Keep the window in an underwater lamp, and let it be changed by hand. Measured back from the lamp body's front face, the body has an M30 x 1 outside thread for 5 mm, a 2 mm relief, and then a shoulder 34 mm in diameter; the window's flange, 28 mm across and 3 thick, lies on that front face, and light leaves through its middle 24 mm. Water pressure pushes the window inward, so only knocks and handling load this piece, in fresh water, 200 times a year.

A screwed ring needs no tools or loose screws. I turn it from 6061 like any threaded collar and anodise it. At 34 mm outside it runs flush with the body's shoulder and has 2 mm of wall over the thread.

A 2 mm lip at the front has a 24 mm opening, so it covers the outer 2 mm of the window and none of the light. Behind the lip a relief 30.4 mm across and 2 mm wide gives the threading tool somewhere to stop, and clears the window's edge.

The ring is 11.5 mm long. When the lip touches the window, its rear end is still 0.5 mm short of the shoulder, so it always clamps the window and not the body. The outer front edge has a 1 mm chamfer; the edge of the opening stays square.

The model, in OpenSCAD:

```openscad
// Lamp bezel. z = 0 at its front face.

$fn = 96;

LAMP_D = 34;
LAMP_L = 38;
LAMP_SHOULDER = 26;
LAMP_FACE = 33;
LAMP_THREAD = 30;
LAMP_BORE = 24;
RELIEF_W = 2;
WINDOW_T = 3;
BEZEL_RELIEF = 30.4;

r = LAMP_D / 2;
thread = LAMP_THREAD / 2;
lip = LAMP_FACE + WINDOW_T - LAMP_L;
end = LAMP_SHOULDER + 0.5 - LAMP_L;

module bezel() {
    rotate_extrude()
        polygon([
            [LAMP_BORE / 2, 0],
            [r - 1, 0],
            [r, -1],
            [r, end],
            [thread, end],
            [thread, lip - RELIEF_W],
            [BEZEL_RELIEF / 2, lip - RELIEF_W],
            [BEZEL_RELIEF / 2, lip],
            [LAMP_BORE / 2, lip]
        ]);
}

bezel();
```
